This part ties the right rail's guide blocks, brake and belt to a lift carriage's side cheek. Datum: the carriage's middle (across) and lower edge (height).

- Guide blocks: 70 mm wide, 138 long, centred 112 across, 38 and 286 high; M8 threads 50 across by 72 high; located by outer edges.
- Rail brake, same plane: 112 across, 146 high; M8 threads 24 by 40. Hose: forward, then outward.
- Belt clamp, same plane: 28 to 88 across, 185 to 387 high, but cut back to 73.5 across from 214 to 358, round the upper block; M6 screws 35 across at 198, 246, 272, 344 and 374, and 81 across at 198 and 374.
- Cheek: inner face 158 across, height 0 to 336.
- Cover 22 mm before the plane; its spine fills the middle 20 mm.
- Stop pad below: 50 across, top at −12.
- Upper stop: a buffer 40 mm in diameter, 58 across, strikes the part's top edge at 387.
- Switch target (M8) at 21/15, cover glide (M6) at 135/286.
- Loads: 15 kN off upper block, 3.3 kN belt pull.
- 120 a year.

Everything bolts to one plane, so the part is a flat plate with one exact face. It is laser-cut from S355 and welded to the cheek. The seat is milled after that, because welding would spoil it.

The seat area is 15 mm thick, which leaves 7 mm to the cover. Outside 147 mm the plate stays 5 mm thicker, and this shoulder is what the blocks are pushed against. The upper block's pull bends the plate there, over the 119 mm between the block's lower end and the cheek's top: 15,000 x 35 / (119 x 15² / 6) = 118 MPa.

The inner edge at 14 mm clears the cover's spine by 4 mm. A horn rises beyond the cheek to 387 mm, to back the whole belt clamp. The M8 and M6 heads are counterbored so that nothing meets the cover. For the same reason the brake's hose lies in a 12 mm slot, open toward the cheek, within the plate's thickness.

The part in CadQuery (millimetres):

```python
"""Right saddle."""

import cadquery as cq

CLEAR = {3: 3.4, 4: 4.5, 5: 5.5, 6: 6.6, 8: 9, 10: 11, 12: 13.5}  # ISO 273 medium
COUNTERBORE = {3: 6.5, 5: 10, 6: 11, 8: 15, 10: 17, 12: 20}
SIDES = (-1, 1)
COLUMN_FRONT = -127
RAIL_X = 112
PAD_T = 15
SHOULDER = 5  # the milled edges that rails and blocks are pushed against
RAIL_SEAT = COLUMN_FRONT - PAD_T
BLOCK_W = 70
BLOCK_H = 48
BLOCK_PITCH = (72, 50)
BLOCK_TOP = RAIL_SEAT - BLOCK_H
BLOCK_THREADS = [(x * BLOCK_PITCH[0] / 2, y * BLOCK_PITCH[1] / 2) for x in SIDES for y in SIDES]
BELT_X = 58
CARRIAGE_W = 346
CARRIAGE_H = 336
CHEEK_T = 15
CHEEK_IN = CARRIAGE_W / 2 - CHEEK_T
SADDLE_T = 15
SADDLE_IN = 14
SADDLE_LOW = -12
SADDLE_EDGE = {1: RAIL_X + BLOCK_W / 2, -1: RAIL_X + BLOCK_W / 2 + 0.5}  # the right row of blocks is located, the left one finds its place
HORN_OUT = 90
BLOCK_Z = (38, 286)
SADDLE_FACE = BLOCK_TOP - SADDLE_T
BLOCK_SCREWS = [(RAIL_X + y, z + x) for z in BLOCK_Z for x, y in BLOCK_THREADS]
GLIDE_AT = (135, BLOCK_Z[1])
BRAKE_Z = 146  # a brake on each rail
BRAKE_PITCH = (24, 40)
HOSE_SLOT = 12
BRAKE_SCREWS = [(RAIL_X + x * BRAKE_PITCH[0] / 2, BRAKE_Z + z * BRAKE_PITCH[1] / 2) for x in SIDES for z in SIDES]
FLAG_X = 21  # a screw head behind each saddle trips a limit switch 2 past the stroke
FLAG_Z = {-1: 372, 1: 15}
CLAMP_Z = BLOCK_Z[1]
CLAMP_L = 202  # 16 teeth of the belt's upper end, which carries the arm, and 8 of its lower end
CLAMP_SCREWS = [(-23, z) for z in (-88, -40, -14, 58, 88)] + [(23, s * 88) for s in SIDES]  # clear of the arm's plates
HORN_TOP = CLAMP_Z + CLAMP_L / 2
SADDLE_CLAMP_SCREWS = [(BELT_X + x, CLAMP_Z + z) for x, z in CLAMP_SCREWS]


def saddle(side):
    """The plate on two guide blocks and a rail brake, with a horn for the belt clamp; it is welded to its cheek from both sides."""
    def sided(points):
        return [(side * x, z) for x, z in points]

    block_seat = cq.Workplane(origin=(0, BLOCK_TOP, SADDLE_LOW)).box(
        2 * SADDLE_EDGE[side], SHOULDER, HORN_TOP - SADDLE_LOW, centered=(True, False, False)
    )
    return (
        cq.Workplane("XZ", origin=(0, SADDLE_FACE, 0))
        .polyline(sided([(SADDLE_IN, SADDLE_LOW), (CHEEK_IN, SADDLE_LOW), (CHEEK_IN, CARRIAGE_H), (HORN_OUT, CARRIAGE_H), (HORN_OUT, HORN_TOP),
                         (SADDLE_IN, HORN_TOP)]))
        .close()
        .extrude(-(SADDLE_T + SHOULDER))
        .edges("|Y")
        .edges(cq.selectors.NearestToPointSelector((side * HORN_OUT, SADDLE_FACE + (SADDLE_T + SHOULDER) / 2, CARRIAGE_H)))
        .fillet(8)
        .pushPoints(sided([(CHEEK_IN, BRAKE_Z)]))
        .slot2D(2 * (CHEEK_IN - RAIL_X) + HOSE_SLOT, HOSE_SLOT)
        .cutBlind(-(SADDLE_T + SHOULDER))
        .cut(block_seat)
        .pushPoints(sided(BLOCK_SCREWS + BRAKE_SCREWS))
        .cboreHole(CLEAR[8], COUNTERBORE[8], 8.5, SADDLE_T)
        .pushPoints(sided(SADDLE_CLAMP_SCREWS))
        .cboreHole(CLEAR[6], COUNTERBORE[6], 8, SADDLE_T)
        .pushPoints(sided([(FLAG_X, FLAG_Z[side])]))
        .hole(8, SADDLE_T)
        .pushPoints(sided([GLIDE_AT]))
        .hole(6, SADDLE_T)
    )


result = saddle(1)
```
